- Left upper side cover of a warehouse robot. It must give a corner laser scanner a free view along the side and round the rear corner.
- Datum: robot's centre at floor level; x rearward, y right, z up.
- Scanner: head 42 across at (336, -363), from z = 210 to 237; its wider body ends at z = 210.
- Side panel below ends at z = 204, with a tongue 5 high that tucks behind this cover. The top cover begins at z = 251.4.
- End covers meet it 132 degrees left of the rear at the front, and at y = -178 at the rear. Under the channel the rear cover runs on to 45 degrees left of the rear, with its top edge at z = 212.1.
- Fixing behind: M5 threads along y at x = ±186, z = 233; the face to rest on is at y = -362.
- The drive wheel, out to y = -375, rises to z = 206.
- The side's outer face lies at about y = -406.
- 2,000 a year.

The scanner's view shapes the part. I sink a channel into the cover from z = 216 to 240, about 41 mm deep along the side, and carry it round the rear corner. The head comes up through a 45 mm hole in its floor and ends about 2.5 mm below the roof.

ABS at 3 mm moulds the band and channel in one piece. Floor and roof open outward by about half a degree each, so the steel that forms the channel can leave sideways. The floor's underside stays some 7 mm above the risen wheel.

The channel's back wall lies on the fixing face, so the two screws sit there, out of the side's outline. They are 372 mm apart and shrinkage varies, so their holes are 6 mm for M5.

A joggled tongue along the top edge tucks behind the top cover and keeps the seam in line without more screws. The channel's lower lip has a 1.8 mm bevel.

The model, in build123d:

```python
"""Waist band left."""

import math
from functools import cache
from build123d import *

SKIN = [  # height, half width, front, rear, front corner, rear corner, how far ahead the front arc's centre lies
    (38, 409.5, 531.5, 531.5, 14, 14, 0),
    (155, 407, 529, 529, 14, 14, 0),
    (202, 406.5, 528.5, 528.5, 80, 14, 22),
    (242, 405.5, 528, 524, 105, 25, 42),
    (265, 402, 525, 509, 120, 70, 55),
]
WALL, SEAM = 3, 0.4
ROOT_R = WALL / 2  # where a moulding's walls meet
WIDE_M5_HOLE_D = 6
PANEL_TOP = 204
CHANNEL_Z0 = 216
CHANNEL_Z1 = 240
COVER_Z = 251
TONGUE_H = 5
TONGUE_T = 2.2
WAIST_FRONT_A, WAIST_REAR_A, WAIST_END_Y = 132, 45, 178
CHANNEL_Y, CHANNEL_FRONT_X, CHANNEL_END_Y, CHANNEL_BEVEL = 365, -335, 186, 1.8
ROOF_ROOT_END_Y = 305  # the blend over the channel's roof ends short of the skin's crease
WAIST_SCREW_X = 186
WAIST_SCREW_Z = 233
SCANNER_A = 47.2
SCANNER_R = 495
SCANNER_HEAD_D = 42


def polar(r, angle, z=0):
    return (r * math.cos(math.radians(angle)), r * math.sin(math.radians(angle)), z)


def rounded(points):
    """A face through (x, y) corners; a third number rounds that corner."""
    if sum(a[0] * b[1] - b[0] * a[1] for a, b in zip(points, points[1:] + points[:1])) < 0:
        points = points[::-1]
    with BuildSketch() as sketch:
        Polygon(*[p[:2] for p in points], align=None)
        for x, y, radius in (p for p in points if len(p) > 2):
            fillet(sketch.vertices().sort_by_distance((x, y, 0))[0], radius)
    return sketch.sketch


def prism(face, z0, z1, plane=Plane.XY, draft=0):
    """The face drawn from z0 to z1 of the plane, narrowing by the draft as it goes."""
    with BuildPart() as body:
        with BuildSketch(plane.offset(z0)):
            add(face)
        extrude(amount=z1 - z0, taper=draft)
    return body.part


def block(x0, x1, y0, y1, z0, z1):
    return Solid.make_box(x1 - x0, y1 - y0, z1 - z0, Plane(origin=(x0, y0, z0)))


def rods(places, d, z0, z1, plane=Plane.XY):
    """Cylinders at these places of a plane, for holes and plain bosses."""
    return [plane * Solid.make_cylinder(d / 2, z1 - z0, Plane(origin=(x, y, z0))) for x, y in places]


def cones(places, d, z0, z1, draft=2, plane=Plane.XY):
    """Drafted bosses that stand on z0 and are d across at z1."""
    foot = d / 2 + abs(z1 - z0) * math.tan(math.radians(draft))
    return [plane * Solid.make_cone(foot, d / 2, abs(z1 - z0), Plane(origin=(x, y, z0), z_dir=(0, 0, z1 - z0))) for x, y in places]


def plan(z, half, front, rear, front_corner, rear_corner, nose, inset):
    """The outline at one height: two flats and two end arcs, blended at the corners."""
    edges, ends = [], []
    for way, reach, corner, shift in ((1, rear, rear_corner, 0), (-1, front, front_corner, nose)):
        angle = math.degrees(math.asin((half - corner) / (reach - shift - corner)))
        centre = Vector(shift, 0) + polar(reach - shift - corner, angle)
        blend = [centre + polar(corner - inset, a) for a in (angle, (angle + 90) / 2, 90)]
        left, right = ([Vector(way * p.X, side * p.Y, z) for p in blend] for side in (-way, way))
        edges.append([Edge.make_three_point_arc(*left[::-1]), Edge.make_three_point_arc(left[0], (way * (reach - inset), 0, z), right[0]), Edge.make_three_point_arc(*right)])
        ends.append((left[2], right[2]))
    return Wire([*edges[0], Edge.make_line(ends[0][1], ends[1][0]), *edges[1], Edge.make_line(ends[1][1], ends[0][0])])


@cache
def skin(inset=0.0):
    """The robot's outer body, less an inset all round. Every cover and the chassis rim are cut from it."""
    return Solid.make_loft([plan(*row, inset) for row in SKIN], ruled=True)


def layer(z0, z1):
    return block(-600, 600, -500, 500, z0, z1)


def band(outer, inner, z0, z1):
    """A ring of the skin between two insets and two heights."""
    with BuildPart() as ring:
        add(skin(outer))
        add(layer(z0, z1), mode=Mode.INTERSECT)
        add(skin(inner), mode=Mode.SUBTRACT)
    return ring.part


def tongue(z):
    """The joggled strip by which a cover's top edge tucks in behind the cover above."""
    with BuildPart() as strip:
        add(band(WALL - 1, WALL + 0.2 + TONGUE_T, z - 3.5, z + TONGUE_H))
        add(band(WALL - 2, WALL + 0.2, z, z + TONGUE_H + 1), mode=Mode.SUBTRACT)
    return strip.part


def sector(a0, a1, z0, z1):
    return prism(rounded([(0, 0), *(polar(900, a0 + (a1 - a0) * k / 3)[:2] for k in range(4))]), z0, z1)


def waist_field(gap=0.0):
    """The room that the left waist band takes of the skin, grown by a gap."""
    turn = math.degrees(gap / SKIN[0][2])
    with BuildPart() as field:
        add(sector(-WAIST_FRONT_A - turn, -10, PANEL_TOP + SEAM - 2 * gap, 280))
        add([sector(-WAIST_REAR_A + turn, 0, 150, CHANNEL_Z0 - WALL - 0.5 - gap), block(0, 950, -WAIST_END_Y + gap, 50, 150, 290)], mode=Mode.SUBTRACT)
        add(block(-300, 50, -WAIST_END_Y + gap, 50, 150, 290), mode=Mode.SUBTRACT)
    return field.part


def channel(grow=0.0):
    """The left corner scanner's field of view. Half a degree of draft on floor and roof narrows its rear end"""
    back = [(CHANNEL_FRONT_X - 2, -450), (CHANNEL_FRONT_X, -384), (-300, -CHANNEL_Y), (262, -CHANNEL_Y), (300, -330), (362, -330), (482, -CHANNEL_END_Y), (560, -CHANNEL_END_Y), (560, -450)]
    with BuildPart() as room:
        with BuildSketch(Plane.XY.offset(CHANNEL_Z0 - 10)):
            add(rounded(back))
            if grow:
                offset(amount=grow, kind=Kind.INTERSECTION)
        extrude(amount=50)
        low, high = CHANNEL_Z0 - grow, CHANNEL_Z1 + grow
        add(prism(rounded([(-460, low - 0.5), (-170, low + 2.2), (-170, high - 2.2), (-460, high + 0.5)]), -600, 600, Plane.YZ), mode=Mode.INTERSECT)
        if grow < WALL:
            fillet([edge for k in (0, -1) for edge in room.faces().sort_by(Axis.Z)[k].edges()], ROOT_R + grow)
    return room.part


def side_seats(side, x, y, z):
    return [Plane(origin=(way * x, side * y, z), z_dir=(0, side, 0)) for way in (-1, 1)]


def waist_screw_seats(side):
    return side_seats(side, WAIST_SCREW_X, CHANNEL_Y, WAIST_SCREW_Z)


def bores(screw_seats, d, depth):
    """Holes that go down from screw seats."""
    return [rods([(0, 0)], d, -depth, 1, seat)[0] for seat in screw_seats]


def scanner_hole(side, z0=CHANNEL_Z0 - 6):
    """The drafted opening in a channel's floor through which a scanner's head rises."""
    return cones([polar(SCANNER_R, side * SCANNER_A)[:2]], SCANNER_HEAD_D + 3, z0, CHANNEL_Z0 + 4, 1)[0]


def channel_lips(waist):
    """The edges in which the channel's floor meets the skin."""
    floor = max((face for face in waist.faces() if face.normal_at().Z > 0.99 and abs(face.center().Z - CHANNEL_Z0) < 2.5), key=lambda face: face.area)
    return [edge for edge in floor.outer_wire().edges() if not skin(0.5).is_inside(edge @ 0.5)]


@cache
def make_waist_band_left():
    trough, roof_end = channel(WALL) & skin(1), block(0, 600, -ROOF_ROOT_END_Y, 0, WAIST_SCREW_Z, COVER_Z)
    with BuildPart() as waist:
        add(band(0, WALL, PANEL_TOP - 5, COVER_Z))
        add(trough - roof_end)
        fillet([edge for edge in waist.edges(Select.NEW) if not CHANNEL_Z0 < (edge @ 0.5).Z < CHANNEL_Z1 + WALL - 0.5], ROOT_R)
        add(trough & roof_end)
        back = [edge for edge in waist.edges() if abs((edge % 0.5).Z) < 0.1 and all(skin(2 * WALL).is_inside(end) for end in edge.vertices())]
        fillet(back, ROOT_R + WALL)
        add(tongue(COVER_Z))
        add(waist_field(), mode=Mode.INTERSECT)
        add(channel(), mode=Mode.SUBTRACT)
        chamfer(channel_lips(waist.part), CHANNEL_BEVEL)
        add([scanner_hole(-1), *bores(waist_screw_seats(-1), WIDE_M5_HOLE_D, 5)], mode=Mode.SUBTRACT)
    return waist.part


result = make_waist_band_left()
```
